A fingertip rests on this part and holds it still while a screwdriver's barrel turns beneath. Heights are measured from the barrel's 4.0 mm shoulder.

- It turns on a steel pin: 2.4 mm across up to 4.1 mm, 1.9 to 7.0, a 1.0 waist to 10.2, then a 1.9 ridge. A cone from 10.4 narrows to 1.2 at the end, 11.0.
- It must clear the shoulder; the pin's end takes the thrust.
- A yellow acetal disc closes the finger side, its underside at 11.0. It is 8.2 mm across, 1.2 thick in the middle, with a top hollowed to 27.8 mm radius. Its edge melts 0.1 mm a side into its seat.
- Loads: 30 N thrust spread round the edge, 15 N pull, 15 N sideways.
- Room: 15 mm across, up to 14 mm high.
- The tool mustn't roll on a 10 degree slope.
- Yellow; 10,000 a year.

Acetal runs dry on steel, springs well, takes the yellow right through and welds to the disc. At 10,000 a year a mould pays, and it forms bearing, snap and flats in one shot.

The bores are 2.5 and 2.0 mm, each with 0.1 mm of play. Beyond them three claws, 3 mm long and 0.7 mm thick, lean in to a 1.3 mm opening. They catch the ridge by 0.3 mm each, with 0.2 mm of end play. Passing the ridge strains them about 3.5% by the flat-beam sum, a little more for their curve, and only once. Because they lean toward the finger side, two opposed core pins can form them.

The room round the claws widens by 15 degrees a side for the core, and ends at a ledge for the disc. The neck starts 0.2 mm clear of the shoulder and flares to an octagon, 12.3 mm across flats, which keeps the head from rolling. The dish continues the disc's hollow to 10.5 mm across.

CAD program (CadQuery, mm):

```python
"""Head. Along z, from the neck to the finger face."""

import math
import cadquery as cq

HEAD_L = 12.5
FLATS, ACROSS_FLATS = 8, 12.3
NECK_D, NECK_ANGLE = 4.1, 6
FLARE_AT, FLARE_ANGLE, FLARE_R = 7.7, 48, 7.0
RIM_R, CORNER_R, RIM_EDGE = 0.6, 0.8, 0.2
DRAFT = 1  # on the flats
DISH_D, DISH_DEPTH = 10.5, 0.5
PIVOT_D, PIVOT_L = 2.0, 6.8  # the bearing bore
SOCKET_D, SOCKET_L, SOCKET_CHAMFER = 2.5, 4.3, 0.2  # its wider mouth, for the pin's root
RECESS_D, RECESS_DRAFT, RECESS_R = 4.2, 15, 0.3  # room for the claws to spread
CLAWS, CLAW_ARC, CLAW_L, CLAW_T = 3, 70, 3.0, 0.7  # spring in behind the pin's ridge
CATCH = 0.3  # each claw's hold on the ridge
CAP_D = 8.0
CAP_T = 1.2
CAP_AT = HEAD_L - DISH_DEPTH - CAP_T
DISH_R = (DISH_D**2 / 4 + DISH_DEPTH**2) / (2 * DISH_DEPTH)
PLAY = 0.1
PIN_D = PIVOT_D - PLAY
CLAW_D = PIN_D - 2 * CATCH


def tan(degrees):
    return math.tan(math.radians(degrees))


def along(angle, length):
    """The point at a length from the knee, at an angle to the z axis."""
    a = math.radians(angle)
    return (knee + length * math.sin(a), FLARE_AT + length * math.cos(a))


def octagon(inset):
    return (
        cq.Sketch()
        .regularPolygon((ACROSS_FLATS / 2 - inset) / math.cos(math.pi / FLATS), FLATS, 180 / FLATS)
        .vertices()
        .fillet(CORNER_R - inset)
    )


knee = NECK_D / 2 + FLARE_AT * tan(NECK_ANGLE)
reach = ACROSS_FLATS / 2 / math.cos(math.pi / FLATS) + RIM_R  # the flare runs on past the corners
rim = FLARE_AT + (reach - knee) / tan(FLARE_ANGLE)
bore, tip = PIVOT_D / 2, CLAW_D / 2
claw = (
    cq.Workplane("XZ", origin=(0, 0, PIVOT_L))
    .polyline([(bore, 0), (bore + CLAW_T, 0), (tip + CLAW_T, CLAW_L), (tip, CLAW_L)])
    .close()
    .revolve(CLAW_ARC, (0, 0, 0), (0, 1, 0))
)

# Trumpet
bend = FLARE_R * tan((FLARE_ANGLE - NECK_ANGLE) / 2)  # from the knee to either end of its arc
head = (
    cq.Workplane("XZ")
    .moveTo(0, 0)
    .lineTo(NECK_D / 2, 0)
    .lineTo(*along(NECK_ANGLE, -bend))
    .tangentArcPoint(along(FLARE_ANGLE, bend), relative=False)
    .lineTo(reach, rim)
    .lineTo(reach, HEAD_L)
    .lineTo(0, HEAD_L)
    .close()
    .revolve(360, (0, 0, 0), (0, 1, 0))
)

# Flats, which keep the tool from rolling
flats = (
    cq.Workplane("XY")
    .placeSketch(
        octagon(HEAD_L * tan(DRAFT)),
        octagon(0).moved(cq.Location(cq.Vector(0, 0, HEAD_L))),
    )
    .loft()
)
head = head.intersect(flats)
head = (
    head.edges()
    .filter(lambda e: FLARE_AT < e.Center().z < rim and e.geomType() not in ("LINE", "CIRCLE"))
    .fillet(RIM_R)
)
head = head.faces(">Z").edges().chamfer(RIM_EDGE)

# Dish for the fingertip
head = head.cut(cq.Workplane("XY", origin=(0, 0, HEAD_L - DISH_DEPTH + DISH_R)).sphere(DISH_R))

# Seat for the cap
head = head.cut(
    cq.Workplane("XY", origin=(0, 0, CAP_AT)).circle(CAP_D / 2).extrude(HEAD_L - CAP_AT)
)

# Bearing bore, recess and claws
head = (
    head.faces("<Z")
    .workplane()
    .cskHole(SOCKET_D, SOCKET_D + 2 * SOCKET_CHAMFER, 90, depth=SOCKET_L)
)
head = head.cut(cq.Workplane("XY").circle(bore).extrude(PIVOT_L))
recess = (
    cq.Workplane("XY", origin=(0, 0, PIVOT_L))
    .circle(RECESS_D / 2)
    .extrude(CAP_AT - PIVOT_L, taper=-RECESS_DRAFT)
    .faces("<Z")
    .edges()
    .fillet(RECESS_R)
)
head = head.cut(recess)
for i in range(CLAWS):
    head = head.union(claw.rotate((0, 0, 0), (0, 0, 1), i * 360 / CLAWS))

result = head
```
